A satellite antenna needs a flat base on the rounded spine of a drone's rear fuselage. The antenna weighs 35 g and has a flat round foot 30 mm across, with a 7.4 mm stem 7 mm long in its middle that carries the lead down through an 8 mm hole in the shell; around that hole the shell's section is a near-ellipse about 103 mm wide and 126 mm high, and the foot should stand no more than 3 mm above the crown, square to the spine. It sits outdoors in rain and sun and sees up to 3.5 g, and 150 are wanted a year.

The load is trivial: 35 g at 3.5 g is 1.2 N. The task is fit, flat on top and curved to the shell underneath.

That shape suits sintered PA12, which needs no tool for 150 small pieces a year. The underside is the fuselage's own surface with 0.1 mm left for glue, so the seat finds its place on the curve and the bond is even.

The disc is 32 mm across, 1 mm more than the antenna's foot all round. Its flat top lies 1.5 mm above the crown. That leaves 1.4 mm of material at the thinnest place, over the crown, and about 3 mm at the sides, where the shell falls away.

An 8 mm hole carries on the one in the shell, so the 7.4 mm stem and its lead pass freely. White paint covers the seat with the fuselage.

CAD program (CadQuery, mm):

```python
"""Antenna seat, drawn where it sits on the aircraft: x to the left, y aft from the nose, z up from the floor.

The hole's axis meets the crown at x = 0, y = 1166, and stands square to the spine there.
"""

import math
import cadquery as cq

BOND = 0.1  # glue line
FUSELAGE = (
    (10, 11, 252, 230, 0), (30, 26, 273, 219, 0.01), (80, 57, 312, 197, 0.03), (160, 89, 350, 173, 0.05),
    (260, 108, 375, 158, 0.07), (380, 117, 390, 152, 0.07), (520, 117, 395, 152, 0.07), (680, 107, 388, 160, 0.07),
    (850, 88, 371, 174, 0.07), (1000, 70, 352, 189, 0.07), (1150, 53, 334, 205, 0.06), (1300, 41, 318, 218, 0.04),
    (1450, 35, 308, 226, 0.02), (1600, 33, 304, 232, 0.01), (1720, 32, 301, 237, 0), (1760, 32, 301, 237, 0),
)
GNSS_Y = 1166


def curvatures(rows):
    """Second derivatives of the natural splines through a table's columns."""
    steps = [b[0] - a[0] for a, b in zip(rows, rows[1:])]
    out = []
    for column in list(zip(*rows))[1:]:
        bend = [0.0] * len(rows)
        for _ in range(60):
            for k in range(1, len(rows) - 1):
                a, b = steps[k - 1], steps[k]
                kink = (column[k + 1] - column[k]) / b - (column[k] - column[k - 1]) / a
                bend[k] = (6 * kink - a * bend[k - 1] - b * bend[k + 1]) / (2 * (a + b))
        out.append(bend)
    return out


BENDS = curvatures(FUSELAGE)


def blend(at):
    """The fuselage table's row at any station, on fair curves through its rows."""
    rows = FUSELAGE
    k = sum(row[0] < at for row in rows[1:-1])
    step = rows[k + 1][0] - rows[k][0]
    t = (at - rows[k][0]) / step
    return [(1 - t) * a + t * b + step**2 / 6 * (((1 - t) ** 3 - 1 + t) * bend[k] + (t**3 - t) * bend[k + 1])
            for a, b, bend in zip(rows[k][1:], rows[k + 1][1:], BENDS)]


def hull_spot(y, turn):
    """Point and outward normal of a streamlined body; turn 0 is its left flank, pi / 2 its spine."""
    def at(y, a):
        half, top, bottom, full = blend(y)
        r = 1 + full * math.sin(2 * a) ** 2
        return cq.Vector(half * r * math.cos(a), y, (top + bottom) / 2 + (top - bottom) / 2 * r * math.sin(a))
    along, around = at(y + 0.1, turn) - at(y - 0.1, turn), at(y, turn + 0.001) - at(y, turn - 0.001)
    return at(y, turn), along.cross(around).normalized()


def hull_point(y, turn, inset):
    point, n = hull_spot(y, turn)
    return point - cq.Vector(n.x, 0, n.z) * (inset / (n.x**2 + n.z**2))


def hull_section(y, inset):
    points = [hull_point(y, math.pi + k * math.pi / 14, inset) for k in range(28)]
    return cq.Wire.assembleEdges([cq.Edge.makeSpline(points, periodic=True, parameters=list(range(29)))])


def hull(inset, start, end):
    """The body between two stations, made smaller all round by inset."""
    count = min(max(round((end - start) / 10), 6), 36)
    stations = [start + (end - start) * (1 - math.cos(math.pi * k / count)) / 2 for k in range(count + 1)]
    return cq.Solid.makeLoft([hull_section(y, inset) for y in stations])


def on_spine(y):
    point, n = hull_spot(y, math.pi / 2)
    return cq.Plane(origin=point, xDir=(1, 0, 0), normal=n)


def peg(plane, d, start, end):
    """A cylinder along a plane's z."""
    return cq.Workplane(plane).workplane(offset=start).circle(d / 2).extrude(end - start)


y = GNSS_Y
d = 32

seat = (
    peg(on_spine(y), d, -10, 1.5)
    .cut(cq.Workplane(obj=hull(-BOND, y - 40, y + 40)))
    .cut(peg(on_spine(y), 8, -12, 3))
)

result = seat
```
